- Fixed horizontal tail of a 1.4 kg camera aircraft; it carries the elevator.
- Datum: x from the centreline, y aft of the wing's leading edge, z from the tail's own mid-plane; mm.
- It slides from behind into a slot through the fuselage. The slot takes a section 8.5 thick whose leading edge is at y 434 on the centreline; the fuselage ends at y 532.
- Elevator: 350 long, 48 chord, 8.5 thick at the hinge. Its hinge line is at y 535, z 4.25, and it moves 20° each way. Adhesive tape along that line is the hinge.
- A carbon strip, 1 x 4 x 340, stands on edge across the span at y 500, flush with the underside.
- Room: 500 wide in the transport case.
- Air load in a 4 g pull-up: about 12 N over the whole tail.
- Yearly need: 2,000.

Each half carries about 6 N, some 80 mm outside the fuselage, so the root sees about 0.48 N m. The carbon strip alone would take that at 180 MPa, which lets the rest be plain foam. I mould it in one piece at 150 g/l, parted along the leading and trailing edges.

The section is symmetrical and 8.5 mm thick, flat from behind its nose to the hinge, so it fills the fuselage slot. The leading edge sweeps back toward the rounded tips. Span is 424 mm, which leaves a fixed tip of about 36 mm outside each end of the elevator and guards its corners in the grass.

The elevator's cut-out leaves 0.5 mm ahead of the hinge line and 1.2 mm at each end, measured at the top face. The strip's slot is 4 mm deep and opens downward, so the mould forms it without a slide.

The part in CadQuery (millimetres):

```python
"""Tailplane."""

import math
import cadquery as cq

DRAFT = 2  # degrees, on foam
HARD_DRAFT = 1  # degrees, on the carbon strip's slot
EDGE = 3  # thickness of every trailing edge
TAIL_THICK, TAIL_SPAN, TAIL_ROUND, TAIL_ROOT_LEAD, TAIL_TIP_LEAD, ELEVATOR_Y = 8.5, 424, 30, 434, 470, 535
STRIP = (1, 4)
TAIL_STRIP_Y = 500
TAIL_STRIP_LENGTH = 340
ELEVATOR = (350, 48, TAIL_THICK)
HINGE_GAP = 0.5
END_GAP = 1.2


def tan(degrees):
    return math.tan(math.radians(degrees))


def polar(radius, degrees):
    return radius * math.cos(math.radians(degrees)), radius * math.sin(math.radians(degrees))


def oblong(u0, u1, v0, v1):
    return [(u0, v0), (u1, v0), (u1, v1), (u0, v1)]


def tail_section(x, lead, hinge, trail, thick):
    """A symmetric section: a round nose, flat to the hinge, then a wedge."""
    nose, z = 0.4 * (hinge - lead), thick / 2
    return (
        cq.Workplane("YZ", origin=(x, 0, 0))
        .moveTo(lead, 0)
        .bezier([(lead, 0.7 * z), (lead + 0.4 * nose, z), (lead + nose, z)], includeCurrent=True)
        .lineTo(hinge, z)
        .lineTo(trail, EDGE / 2)
        .lineTo(trail, -EDGE / 2)
        .lineTo(hinge, -z)
        .lineTo(lead + nose, -z)
        .bezier([(lead + 0.4 * nose, -z), (lead, -0.7 * z), (lead, 0)], includeCurrent=True)
        .wire()
        .val()
    )


def tip_steps(end, length):
    """Stations round a tip: where each lies, and how much of the section is left there."""
    return [(end - length + length * polar(1, a)[1] / polar(1, 75)[1], polar(1, a)[0]) for a in range(0, 76, 15)]


def cut_out():
    """Room for the surface in the fixed piece."""
    length, width, thick = ELEVATOR
    low = thick + 4
    grow = low * tan(DRAFT)
    half = length / 2 + END_GAP + grow
    return (
        cq.Workplane("XY", origin=(0, ELEVATOR_Y, TAIL_THICK / 2 - low))
        .polyline(oblong(-half, half, -HINGE_GAP - grow, width + 12))
        .close()
        .extrude(low + 3, taper=DRAFT)
    )


def tail_lead(x):
    return TAIL_ROOT_LEAD + (TAIL_TIP_LEAD - TAIL_ROOT_LEAD) * x / (TAIL_SPAN / 2 - TAIL_ROUND)


def tail_panel(root, tip, rounding, lead, hinge, size, setback):
    """A tapered panel along x with a rounded tip."""
    trail, thick = hinge + size[1], size[2]
    panel = cq.Solid.makeLoft([tail_section(x, lead(x), hinge, trail, thick) for x in (root, tip - rounding)], True)
    end = cq.Solid.makeLoft([
        tail_section(x, lead(x) + setback * (1 - f), hinge, trail - 8 * (1 - f), EDGE + (thick - EDGE) * f)
        for x, f in tip_steps(tip, rounding)
    ])
    return cq.Workplane(obj=panel).union(cq.Workplane(obj=end))


def strip_slot(x, y, length, face):
    """A slot for a carbon strip, from a face that looks down."""
    return (
        cq.Workplane("XY", origin=(x, y, face - 1))
        .rect(length + 1, STRIP[0] + 0.2)
        .extrude(STRIP[1] + 1, taper=HARD_DRAFT)
    )


def tailplane_skin():
    panel = tail_panel(0, TAIL_SPAN / 2, TAIL_ROUND, tail_lead, ELEVATOR_Y, ELEVATOR, 26)
    return panel.mirror("YZ", union=True)


tailplane = (
    tailplane_skin()
    .cut(cut_out())
    .cut(strip_slot(0, TAIL_STRIP_Y, TAIL_STRIP_LENGTH, -TAIL_THICK / 2))
)

result = tailplane
```
